Long-nose locking pliers need their stationary jaw. Measure from the main pivot: "ahead" along the bite line toward the tips, "up" away from the other jaw.

- The tips are 82.5 mm ahead. They may be 6 mm thick at most, and the nose must enter a 12 mm gap 45 mm deep.
- The jaw is brazed into a sheet handle, a channel 7.3 mm wide inside with a round back. The channel's front edge is 22.6 mm ahead. From there the handle's length slopes 7° down to the rear against the bite line, and the channel's back curves down: inside, it is 15.2 mm up at the front edge, 14 mm up at 12.5 mm ahead and 11.5 mm up at 2.5 mm ahead. A 2.9 mm pin locates the jaw 18.8 mm ahead and 5 mm up.
- The other jaw's hub, up to 8.4 mm in radius, turns about the pivot and must clear.
- The other jaw carries a wire-cutting blade that closes on this one from 20 to 27 mm ahead.
- It grips sheet, wire, nuts and round studs, up to class 10.9 bolts (39 HRC).
- Worst load: 4,000 N upward, 79.5 mm ahead.
- Damp, oily use. 50,000 a year.

A slim nose under 4,000 N needs a strong steel, and the teeth must be well above 39 HRC. I drop forge the jaw in 42CrMo4, with 7° of draft from the middle plane, and harden it to 53 HRC after brazing.

The flanks are ground to a taper, 5 mm at the tip and 11 mm at the root. Eleven millimetres behind the tip the nominal bending stress is 4,000 × 8 / 25.8 = 1,240 MPa, so tooth roots there will yield locally.

Fine teeth of 1.7 mm pitch cover the front 32 mm. Seven notches of 2.7 mm pitch follow in a hollow for round work. They run straight across, so one broach cuts them. The single notch behind those is R1.5, as it lies next to the thin anvil.

The anvil is flat and 5 mm wide, and its recess has an R1.5 floor fillet. The tang is 7.2 mm thick and follows the channel's round back, leaving 0.05 mm a side for braze. Drop forging holds only some tenths of a millimetre, so the tang is forged with 0.5 mm of stock a side and milled to this size before brazing.

CAD program (FreeCAD, mm):

```python
"""Fixed jaw. Origin on the main pivot; x runs backward along the bite line, so "ahead" is -x; y is up, z across."""

import FreeCAD as App
import Part
from FreeCAD import Vector
from math import atan2, cos, degrees, radians, tan

BITE_ANGLE = 7                                  # the line on which the jaws meet, against the handle's length
PIN_HOLE = 3
PLATE, SHOULDER, NOSE_TIP, NOSE_ROOT = 7, 7.6, 5, 11    # thicknesses: moving plate, fixed plate, noses
TIP_X, ROOT_X = -82.5, -30.5
DRAFT, PLATE_EDGE_R, NOSE_EDGE_R = 7, 1, 0.8
TOOTH_STOCK, FLANK_STOCK = 1.5, 0.4
NOSE = [(TIP_X, -TOOTH_STOCK, 1.6), (TIP_X, 2.9, 1.6), (-37.5, 15, 10), (ROOT_X + 1, 7, 8), (ROOT_X + 1, -TOOTH_STOCK, 1.6)]
FINE_TEETH, FINE_PITCH, FINE_DEPTH, FINE_RISE = 19, 1.7, 0.7, 0.6
COARSE_PITCH, COARSE_DEPTH = 2.7, 1.35
ROOT_R, GULLET_R = 0.5, 1.5                     # of all teeth; of the notch between the last tooth and the cutter
HOLLOW = [1.3, 1.9, 2.4, 2.7, 2.8, 2.7, 2.5]    # crests of the coarse teeth, from the bite line
SET_BACK = 0.1                                  # of the tips: the cutter shuts first, and they meet within the pivot's play
CUTTER = [(ROOT_X + 1, 3.2, GULLET_R), (-27.3, 1.2, 0), (-27, 0, 0), (-20, 0, 0), (-11.5, 0.5, 0), (-8.5, -3, 0)]
ANVIL, RECESS_R = 5, 1.5                        # its width, and the fillet round the floor of its recess
ANVIL_RECESS = [(ROOT_X + 1, -4, 2), (ROOT_X + 1, 5.5, 2), (-22.8, 5.5, 2), (-22.8, -4, 2)]
FIXED_PLATE = [(-48, -1, 2), (-48, 11.8, 2), (-35, 15.6, 40), (-22.6, 18, 1.6), (-22.6, -1, 1.6)]
TANG = [(-28, -1, 2), (-28, 17, 2), (-2.5, 17, 2), (-2.5, 9.3, 2), (-8.6, 5.4, 6), (-12.7, -1, 2)]
FIXED_PANEL = ((-31.2, 13.9), 8, 2.6, 15)       # sunk oval: centre, length, width, angle
PANEL_DEPTH = 0.4
JAW_PIN = (-18.8, 5)
FIXED_SHEET = 2.5
SIDE_PLAY = 0.15                                # between the other jaw's plate and each wall of the channel
BRAZE_GAP = 0.05
CHEEKS = PLATE + 2 * (SIDE_PLAY + FIXED_SHEET)
TUBE = 15.5
OPEN_X = 62
FIXED_BACK = [(-27, 14.7, CHEEKS), (-18, 15, CHEEKS), (-9, 14.3, CHEEKS), (0, 12.9, CHEEKS), (11, 10.9, CHEEKS), (22, 9.3, 13),
              (33, 8.3, 14.4), (44, 7.85, 15.4), (53, TUBE / 2, TUBE), (OPEN_X, TUBE / 2, TUBE)]
FLANK_RUN, FLANK_RISE = ROOT_X - TIP_X, (NOSE_ROOT - NOSE_TIP) / 2
FIXED_ROWS = [(*row, -40) for row in FIXED_BACK]


def corners(rows, inset=0, z=0):
    """Start, middle, end and centre of the arc at each corner; the rows run clockwise, and the inset is inward."""
    points = [Vector(x, y, z) for x, y, _ in rows]
    for i, (_, _, radius) in enumerate(rows):
        here = points[i]
        a = (here - points[i - 1]).normalize()
        b = (points[(i + 1) % len(points)] - here).normalize()
        half = a.getAngle(b) / 2
        inward = (b - a).normalize()
        centre = here + inward * (radius / cos(half))
        start = here - a * (radius * tan(half)) + Vector(a.y, -a.x, 0) * inset
        end = here + b * (radius * tan(half)) + Vector(b.y, -b.x, 0) * inset
        yield start, centre - inward * (start - centre).Length, end, centre


def outline(rows, inset=0, z=0):
    """A polygon through rows of (x, y, corner radius)."""
    arcs = list(corners(rows, inset, z))
    edges = []
    for i, (start, middle, end, _) in enumerate(arcs):
        if rows[i][2]:
            edges.append(Part.Arc(start, middle, end).toShape())
        edges.append(Part.LineSegment(end, arcs[(i + 1) % len(arcs)][0]).toShape())
    return Part.Face(Part.Wire(edges))


def drafted(rows, height, taper):
    """A solid on an outline with all corners round, narrowing upward from z = 0."""
    inset = height * tan(radians(taper))
    base, far = list(corners(rows)), list(corners(rows, inset, height))
    faces = [outline(rows), outline(rows, inset, height)]
    for i, (start, _, end, centre) in enumerate(base):
        u, v = start - centre, end - centre
        faces.append(Part.makeLine(start, far[i][0]).revolve(centre, u.cross(v).normalize(), degrees(u.getAngle(v))))
        last = base[i - 1][2]
        faces.append(Part.Face(Part.makePolygon([last, start, far[i][0], far[i - 1][2], last])))
    return Part.makeSolid(Part.makeShell(faces))


def rim(shape, pick):
    """The edges of the highest face (pick = max) or the lowest one (pick = min)."""
    return pick(shape.Faces, key=lambda face: face.CenterOfMass.z).Edges


def even(rows, step=3):
    """Rows at even steps along x, on curves that pass through the given ones and never overshoot them."""
    xs = [row[0] for row in rows]
    rates = [[(v - u) / (b[0] - a[0]) for u, v in zip(a, b)] for a, b in zip(rows, rows[1:])]
    slopes = [rates[0], *([2 * p * q / (p + q) if p * q > 0 else 0 for p, q in zip(a, b)] for a, b in zip(rates, rates[1:])), rates[-1]]
    count = round((xs[-1] - xs[0]) / step)
    for x in (xs[0] + (xs[-1] - xs[0]) * i / count for i in range(count + 1)):
        k = min(sum(u <= x for u in xs), len(xs) - 1)
        h = xs[k] - xs[k - 1]
        t = (x - xs[k - 1]) / h
        yield [a + (b - a) * t * t * (3 - 2 * t) + h * t * (1 - t) * (p - (p + q) * t) for a, b, p, q in zip(rows[k - 1], rows[k], slopes[k - 1], slopes[k])]


def channel(rows, wall=0):
    """A loft through rows of (x, back, width, belly), round at back and belly; with a wall, the room inside it."""
    sections = []
    for x, back, width, belly in even(rows):
        r = width / 2 - wall
        a, b = back - width / 2, belly + width / 2
        sections.append(Part.Wire([
            Part.Arc(Vector(x, a, -r), Vector(x, a + r, 0), Vector(x, a, r)).toShape(),
            Part.makeLine(Vector(x, a, r), Vector(x, b, r)),
            Part.Arc(Vector(x, b, r), Vector(x, b - r, 0), Vector(x, b, -r)).toShape(),
            Part.makeLine(Vector(x, b, -r), Vector(x, a, -r)),
        ]))
    return Part.makeLoft(sections, True, False, False, 8)


def slab(rows, thickness):
    solid = drafted(rows, thickness / 2, DRAFT)
    return solid.makeFillet(PLATE_EDGE_R, rim(solid, max))


def above_flank(stock=0):
    box = Part.makeBox(250, 100, 20, Vector(-125, -50, stock))
    tilt = degrees(atan2(FLANK_RISE, FLANK_RUN))
    return box.rotated(Vector(0, 0, 0), Vector(0, 1, 0), -tilt).translated(Vector(TIP_X, 0, NOSE_TIP / 2))


def forging():
    """The +z half of the jaw as forged, with draft from its middle plane, but with the tang at its milled size."""
    nose = drafted(NOSE, NOSE_ROOT / 2 + 1, DRAFT).cut(above_flank(FLANK_STOCK))
    nose = nose.makeFillet(NOSE_EDGE_R, rim(nose, max))
    # the tang fills the handle, back and cheeks, up to the gap for the braze
    room = channel(FIXED_ROWS, FIXED_SHEET + BRAZE_GAP).rotated(Vector(0, 0, 0), Vector(0, 0, 1), -BITE_ANGLE)
    tang = slab(TANG, SHOULDER).common(room)
    # the anvil's recess blends out at the nose's foot, and in front of the tang, which keeps its full section
    recess = drafted(ANVIL_RECESS, (SHOULDER - ANVIL) / 2, 30)
    recess = recess.makeFillet(RECESS_R, rim(recess, max))
    recess = recess.mirror(Vector(0, 0, 0), Vector(0, 0, 1)).translated(Vector(0, 0, SHOULDER / 2))
    centre, length, width, angle = FIXED_PANEL
    r, c = width / 2, (length - width) / 2
    oval = Part.Wire([
        Part.makeLine(Vector(-c, -r, 0), Vector(c, -r, 0)),
        Part.Arc(Vector(c, -r, 0), Vector(c + r, 0, 0), Vector(c, r, 0)).toShape(),
        Part.makeLine(Vector(c, r, 0), Vector(-c, r, 0)),
        Part.Arc(Vector(-c, r, 0), Vector(-c - r, 0, 0), Vector(-c, -r, 0)).toShape(),
    ])
    panel = Part.Face(oval).extrude(Vector(0, 0, 3 * PANEL_DEPTH))
    panel = panel.makeChamfer(PANEL_DEPTH, rim(panel, min))
    panel = panel.rotated(Vector(0, 0, 0), Vector(0, 0, 1), angle).translated(Vector(*centre, SHOULDER / 2 - PANEL_DEPTH))
    return tang.fuse(slab(FIXED_PLATE, SHOULDER)).removeSplitter().cut(recess).cut(panel).fuse(nose).removeSplitter()


def tooth_gap():
    """The room in front of the jaw's face: fine teeth, the coarse ones of the hollow, the cutter's edge."""
    crests = [(TIP_X + 0.3 + k * FINE_PITCH, SET_BACK + FINE_RISE * (k / FINE_TEETH) ** 2) for k in range(FINE_TEETH + 1)]
    crests += [(crests[-1][0] + k * COARSE_PITCH, y) for k, y in enumerate(HOLLOW, 1)]
    rows = [(TIP_X - 1, CUTTER[-1][1], 0), (TIP_X - 1, SET_BACK, 0)]
    for k, ((x0, y0), (x1, y1)) in enumerate(zip(crests, crests[1:])):
        depth = FINE_DEPTH if k < FINE_TEETH else COARSE_DEPTH
        rows += [(x0, y0, 0), ((x0 + x1) / 2, (y0 + y1) / 2 + depth, ROOT_R)]
    return outline([*rows, (*crests[-1], 0), *CUTTER], z=-NOSE_ROOT).extrude(Vector(0, 0, 2 * NOSE_ROOT))


half = forging().cut(above_flank())
jaw = half.fuse(half.mirror(Vector(0, 0, 0), Vector(0, 0, 1))).removeSplitter()
pin_hole = Part.makeCylinder(PIN_HOLE / 2, 2 * NOSE_ROOT, Vector(*JAW_PIN, -NOSE_ROOT))
result = jaw.cut(tooth_gap()).cut(pin_hole).removeSplitter()
Part.show(result)
```
